This piece joins a palletizing arm's waist reducer to the turret above, and holds the gears' oil. Heights are from the base's underside, radii from the waist axis.

- Reducer case, below: flange face at 290, 520 across; spigot 450; twenty M12 threads on a 486 circle.
- Turret, above: underside at 425, outer radius 312; fourteen M16 screws and two 12 mm dowels at radius 289.
- Centre gear: 414 across, from 382 to 412.
- Pinion: 126 across, from 379 to 415, on an axis 264 out, 79° to the left of straight ahead. The turret has a lobe of radius 146 round it.
- Base: top at 178. Keep dust off the reducer down to there. At the rear, outside radius 300, the base rises to 208, and its stop block to 271; this part swings over both, except that what meets the end stops passes over the 208 only. Straight behind the axis, at height 258, a 10 mm gauge hole runs through the block toward this part.
- End stops at the base's rear: once this part has swung 160° either way, they meet it at radius 336, height 243, with 330 kN.

The arm tips with 25 kN m. We make 400 a year.

Oil room, dust skirt and stop lug in one piece call for a casting. Ductile iron takes the stop's blow without shattering, and sand moulds suit 400 a year.

A 32 mm floor, 30 under the screws' heads, lies on the reducer's flange, and the screws go down through it from the gear room. That room's radius is 266 mm: the screws' spot faces reach 256. Outside it, the rim to 312 leaves 15 mm of iron on each side of the M16 threads. A second round room, radius 84, clears the pinion by 21 mm.

Below the floor, a thin skirt hangs to height 186, 8 mm above the base, and shields the reducer.

The stop lug is 48 mm wide and 136 mm high where it leaves the skirt. There, 330 kN on a 40 mm lever gives 13.2 × 10⁶ / 52,200 = 253 MPa in bending alone. The force also passes 39 mm below the root's middle; that twist adds 156 MPa of shear, which makes 370 MPa together, and the corners add to it. So its root has 12 mm radii, the skirt is thicker behind it, and it is inspected after any overrun. That is not enough in common ductile iron, which yields at 250 to 320 MPa: the lug would yield at its root. So the housing is cast in EN-GJS-600-10, which yields at 450 MPa in a wall this thick, 80 MPa above that sum before the corners' share. Its silicon makes it less tough than softer ductile irons, but it still stretches by 8% before it breaks.

The model, in build123d:

```python
"""Waist housing, cast in ductile iron EN-GJS-600-10 for the sake of the stop lug's root. Straight ahead is -X."""

from collections import namedtuple
from math import acos, asin, atan2, cos, hypot, pi, radians, sin, tan
from build123d import *

ZERO_D, ZERO_DEPTH = 10, 14  # at each axis's zero a gauge pin enters two reamed holes
DRAFT = 1.5
LEAD_IN = 1
RING_LEAD, RING_LEAD_ANGLE = 2, 30  # the chamfer of a seat that an O-ring slides into
CLEARANCE = {3: 3.4, 4: 4.5, 5: 5.5, 6: 6.6, 8: 9, 10: 11, 12: 13.5, 14: 15.5, 16: 17.5, 20: 23}
COUNTERBORE, SPOT_FACE = {8: 14.5, 12: 20, 16: 26}, 26
Dowel = namedtuple("Dowel", "d length pressed land")
TURRET_DOWEL = Dowel(12, 40, 18, 1.8)
DECK_SEAT = 180
SKIRT_LOW, SKIRT_R, RIM_R, RIM_LOW, SKIRT_HOLE_HEIGHT = 186, 296, 312, 392, 312
PLATE_LOW = 425
GEAR_FLOOR, GEAR_ROOM_R, PINION_ROOM_R = 320, 266, 84
TURRET_BOLT_R = 289
TURRET_BOLT_ANGLES = (-146, *range(-52, 33, 14), *range(66, 147, 16))
TURRET_DOWEL_ANGLES = (-45, 106)
MODULE = 3
PINION_TEETH = 40
GEAR_TEETH = 136
GEAR_LOW = 382
WAIST_MOTOR_R = MODULE * (PINION_TEETH + GEAR_TEETH) / 2
LOBE_R = 146
WAIST_MOTOR_ANGLE = -49.5 * 360 / (PINION_TEETH + GEAR_TEETH)
Reducer = namedtuple("Reducer", "carrier body flange pilot flange_from flange_to length case_circle case_count case_screw out_circle out_angles out_screw bore ratio seal port")
TWELVE = tuple(range(15, 360, 30))
WAIST_REDUCER = Reducer(390, 450, 520, 450, 74, 110, 150, 486, 20, 12, 310, TWELVE, 16, 150, 37.3, (370, 410, 15), (172, 90))
STOP_TOP = 271
STOP_LUG, STOP_LUG_HALF, STOP_LUG_ROOT = [(290, 214), (372, 214, 5), (372, 274, 12), (290, 356)], 24, 12
DOWN = (Align.CENTER, Align.CENTER, Align.MAX)
FLIP = Rot(180, 0, 0)


def facing(at, out, x=None):
    """A place whose Z points out of a face."""
    return Plane(origin=at, z_dir=out, x_dir=x).location


def polar(radius, angle):
    return radius * cos(radians(angle)), radius * sin(radians(angle))


def ring(at, circle, angles):
    """Places on a bolt circle: at the given angles, or so many evenly spaced."""
    angles = [(k + 0.5) * 360 / angles for k in range(angles)] if isinstance(angles, int) else angles
    return [at * Pos(*polar(circle / 2, a)) for a in angles]


def joined(runs):
    """A face from corners in turn, each one point or the three points of an arc."""
    edges = []
    for run, following in zip(runs, runs[1:] + runs[:1]):
        if len(run) == 3:
            edges.append(Edge.make_three_point_arc(*run))
        if (following[0] - run[-1]).length > 1e-6:
            edges.append(Edge.make_line(run[-1], following[0]))
    face = Face(Wire(edges))
    return face if face.normal_at().Z > 0 else -face


def outline(corners):
    """A face from corners (x, y) or (x, y, radius)."""
    points, runs = [Vector(*c[:2]) for c in corners], []
    for k, (corner, point) in enumerate(zip(corners, points)):
        if not any(corner[2:]):
            runs.append([point])
            continue
        back, on = (points[k - 1] - point).normalized(), (points[(k + 1) % len(points)] - point).normalized()
        half, radius = acos(back.dot(on)) / 2, corner[2]
        runs.append([point + back * radius / tan(half), point + (back + on).normalized() * radius * (1 / sin(half) - 1), point + on * radius / tan(half)])
    return joined(runs)


def belt(circles):
    """The face inside a belt laid anticlockwise round circles (x, y, radius); one with a negative radius presses it in."""
    ways = [atan2(b[1] - a[1], b[0] - a[0]) - asin((b[2] - a[2]) / hypot(b[0] - a[0], b[1] - a[1])) for a, b in zip(circles, circles[1:] + circles[:1])]
    runs = []
    for k, (x, y, radius) in enumerate(circles):
        wrap = (ways[k] - ways[k - 1]) % (2 * pi if radius > 0 else -2 * pi)
        runs.append([Vector(x + radius * sin(ways[k - 1] + wrap * t), y - radius * cos(ways[k - 1] + wrap * t)) for t in (0, 0.5, 1)])
    return joined(runs)


def oblong(x0, x1, y0, y1, radius):
    return outline([(x0, y0, radius), (x1, y0, radius), (x1, y1, radius), (x0, y1, radius)])


def turned(profile):
    """A solid of revolution about Z, from corners (radius, z) or (radius, z, rounding)."""
    with BuildPart() as part:
        revolve(Plane.XZ * outline(profile), Axis.Z)
    return part.part


def slab(face, near, far, edge=0, parting=0):
    """A cast plate along Z, drafted both ways from the parting, with rounded edges."""
    ends = [end for end in (near, far) if end != parting]
    with BuildPart() as part:
        for end in ends:
            extrude(Pos(0, 0, parting) * (face if end > parting else -face), abs(end - parting), taper=DRAFT)
        if edge:
            fillet([e for end in ends for e in part.edges().filter_by_position(Axis.Z, end - 0.01, end + 0.01)], edge)
    return part.part


Holes = namedtuple("Holes", "places d depth kind")
Seat = namedtuple("Seat", "at d depth lead angle", defaults=(LEAD_IN, 45))


def drill(*sets):
    """Cuts sets of holes in the part being built."""
    for holes in sets:
        with Locations(*holes.places):
            Cylinder(holes.d / 2, holes.depth, align=DOWN, mode=Mode.SUBTRACT)
            if holes.kind == "point":
                add(turned([(0, -holes.depth), (0, -holes.depth - 0.3 * holes.d), (holes.d / 2, -holes.depth)]), mode=Mode.SUBTRACT)


def bore(*seats):
    """Cuts round seats, each with its lead-in, in the part being built."""
    for at, d, depth, lead, angle in seats:
        add(at * turned([(0, 0), (0, -depth), (d / 2, -depth), (d / 2, -lead / tan(radians(angle))), (d / 2 + lead, 0)]), mode=Mode.SUBTRACT)


def sealed_seat(at, d, depth):
    return Seat(at, d, depth, RING_LEAD, RING_LEAD_ANGLE)


def radial(radius, angle, height):
    """A place on a drum about Z, looking outward."""
    return Rot(0, 0, angle) * facing((radius, 0, height), (1, 0, 0))


def stop_lug(hub_r, reach, half, root):
    """The plan of a lug that stands out along X, with its root rounded into a hub."""
    foot = half + root + 2
    level = hub_r * cos(asin(foot / hub_r)) - 0.5
    side = [(level - 15, foot), (level, foot), (level, half, root), (reach, half, 5)]
    return outline([*((x, -y, *radius) for x, y, *radius in side), *side[::-1]])


def zero_hole(place, depth=ZERO_DEPTH):
    return Holes([place], ZERO_D, depth, "ream")


def lifted(places, height):
    return [place * Pos(0, 0, height) for place in places]


WAIST_MOTOR = polar(WAIST_MOTOR_R, WAIST_MOTOR_ANGLE)


def clamp_holes(*places):
    return Holes(list(places), 8, 16, "tap")


WAIST_FLANGE = Pos(0, 0, DECK_SEAT + WAIST_REDUCER.flange_to) * FLIP
WAIST_SEATS = [sealed_seat(WAIST_FLANGE, WAIST_REDUCER.pilot, GEAR_FLOOR + 2 - WAIST_FLANGE.position.Z)]
WAIST_TAB = Rot(0, 0, 196) * Pos(RIM_R + 56, 0, RIM_LOW + 8)
WAIST_SCREWS = ring(Pos(0, 0, GEAR_FLOOR), WAIST_REDUCER.case_circle, WAIST_REDUCER.case_count)
TURRET_BOLTS = ring(Pos(0, 0, PLATE_LOW), 2 * TURRET_BOLT_R, TURRET_BOLT_ANGLES)
TURRET_DOWELS = ring(Pos(0, 0, PLATE_LOW), 2 * TURRET_BOLT_R, TURRET_DOWEL_ANGLES)
WAIST_PLUGS = [radial(SKIRT_R + 5, 50, GEAR_LOW - 2), radial(RIM_R, 122, GEAR_LOW + 22)]  # the oil is filled to the upper one, and leaves by the base's drain
WAIST_FIXING = Holes(ring(WAIST_FLANGE, WAIST_REDUCER.case_circle, WAIST_REDUCER.case_count), COUNTERBORE[8], 11, "point")  # for the milling fixture
WAIST_HOLES = [Holes(lifted(WAIST_SCREWS, 2), CLEARANCE[12], 32, "drill"), Holes(lifted(WAIST_SCREWS, 2), SPOT_FACE, 2, "flat"), Holes(TURRET_BOLTS, 16, 30, "tap"),
               Holes(TURRET_DOWELS, TURRET_DOWEL.d, TURRET_DOWEL.pressed + 2, "ream"), zero_hole(radial(SKIRT_R + 2, 0, STOP_TOP - 13), 16),
               Holes(WAIST_PLUGS, 8.5, RIM_R - GEAR_ROOM_R + 1, "drill"), Holes(WAIST_PLUGS, 10, 16, "tap"), Holes([WAIST_TAB], 22, 22, "drill"), WAIST_FIXING,
               clamp_holes(radial(SKIRT_R + 3.5, 0, SKIRT_HOLE_HEIGHT))]


def waist_lug():
    with BuildPart() as part:
        extrude(Plane.XZ * outline(STOP_LUG), 3 * STOP_LUG_HALF, both=True)
        extrude(stop_lug(SKIRT_R, 2 * SKIRT_R, STOP_LUG_HALF, STOP_LUG_ROOT), PLATE_LOW, mode=Mode.INTERSECT)
    return part.part


def waist_housing_skin(stock=0):
    top = PLATE_LOW + stock
    with BuildPart() as part:
        add(turned([(0, SKIRT_LOW), (SKIRT_R, SKIRT_LOW, 5), (SKIRT_R + 5, RIM_LOW, 5), (RIM_R - 1, RIM_LOW, 4), (RIM_R, top), (0, top)]))
        with Locations(WAIST_MOTOR):
            add(turned([(0, 275), (LOBE_R - 34, 275, 50), (LOBE_R - 22, RIM_LOW - 16, 6), (LOBE_R - 2, RIM_LOW - 16, 5), (LOBE_R, top), (0, top)]))
        add(WAIST_TAB * slab(belt([(0, 0, 32), (-110, 0, 52)]), -22, 0))
        add(Rot(0, 0, 180) * waist_lug())
    return part.part


def waist_housing_room(stock=0):
    seat, pilot = WAIST_FLANGE.position.Z, WAIST_REDUCER.pilot / 2 - 4
    land = WAIST_REDUCER.flange / 2 + 2
    with BuildPart() as part:
        add(turned([(0, 130), (SKIRT_R - 15, 130), (SKIRT_R - 13, SKIRT_LOW + 10), (SKIRT_R - 13, seat + 4, 5), (land, seat + 4), (land, seat - stock), (pilot, seat - stock),
                    (pilot, GEAR_FLOOR + 2), (GEAR_ROOM_R, GEAR_FLOOR + 2, 6), (GEAR_ROOM_R, PLATE_LOW + 4), (GEAR_ROOM_R - 2, 490), (0, 490)]))
        with Locations(WAIST_MOTOR):
            add(turned([(0, GEAR_FLOOR + 4), (PINION_ROOM_R, GEAR_FLOOR + 4, 10), (PINION_ROOM_R, PLATE_LOW + 4), (PINION_ROOM_R - 2, 480), (0, 480)]))
        backing = oblong(land + 4, SKIRT_R, SKIRT_LOW + 14, seat + 14, 6)  # the skirt is thicker behind the stop's lug
        revolve(Rot(0, 0, 160) * (Plane.XZ * backing), Axis.Z, 40, mode=Mode.SUBTRACT)
    return part.part


with BuildPart() as part:
    add(waist_housing_skin())
    add(waist_housing_room(), mode=Mode.SUBTRACT)
    bore(*WAIST_SEATS)
    drill(*WAIST_HOLES)

result = part.part
```
